On each side of a tracked mower, a folded 4 mm plate forms an upright wall and the flat top of the track beam. Wheel loads try to close that fold, and this part has to stiffen it.

1. Join the wall's outer face to the beam's top, which meet at 90 degrees with a 4 mm inside radius. Measure from that corner.
2. Bring load in from the beam's inner flange, which lies under the top from 45 to 49 mm out.
3. Carry 1,000 N upward at the track's middle plane, 90 mm out.
4. Stay clear of the moving track, whose underside, guide horns included, passes at least 75 mm above the beam from 16 mm outward.
5. Withstand mud and rain.
6. Quantity: 1,600 a year.

The load makes 1,000 × 0.09 = 90 N m at the wall. If 100 mm of bare 4 mm fold took it, the bending stress would be about 340 MPa, so the corner needs depth.

A flat triangular plate gives that depth with one laser cut and no bend. It is 4 mm S235, 80 mm up the wall and 46 mm along the beam, so its toe just reaches the inner flange. At the wall 73 mm of height remains after the corner cut. One gusset taking all 90 N m would see about 25 MPa there.

The inside corner is cut off by 7 mm to clear the bend radius. The slope falls away under the track, and both toes end in 6 mm lands instead of sharp points.

The model, in FreeCAD:

```python
"""Gusset. Stands in the fold between wall and beam."""

import FreeCAD as App
import Part
from FreeCAD import Vector

PLATE = 4
GUSSET_W = 46
GUSSET_H = 80

corners = [(7, 0), (GUSSET_W, 0), (GUSSET_W, 6), (6, GUSSET_H), (0, GUSSET_H), (0, 7)]
points = [Vector(x, y, 0) for x, y in corners]
outline = Part.makePolygon(points + points[:1])
gusset = Part.Face(outline).extrude(Vector(0, 0, PLATE))

result = gusset
Part.show(result)
```
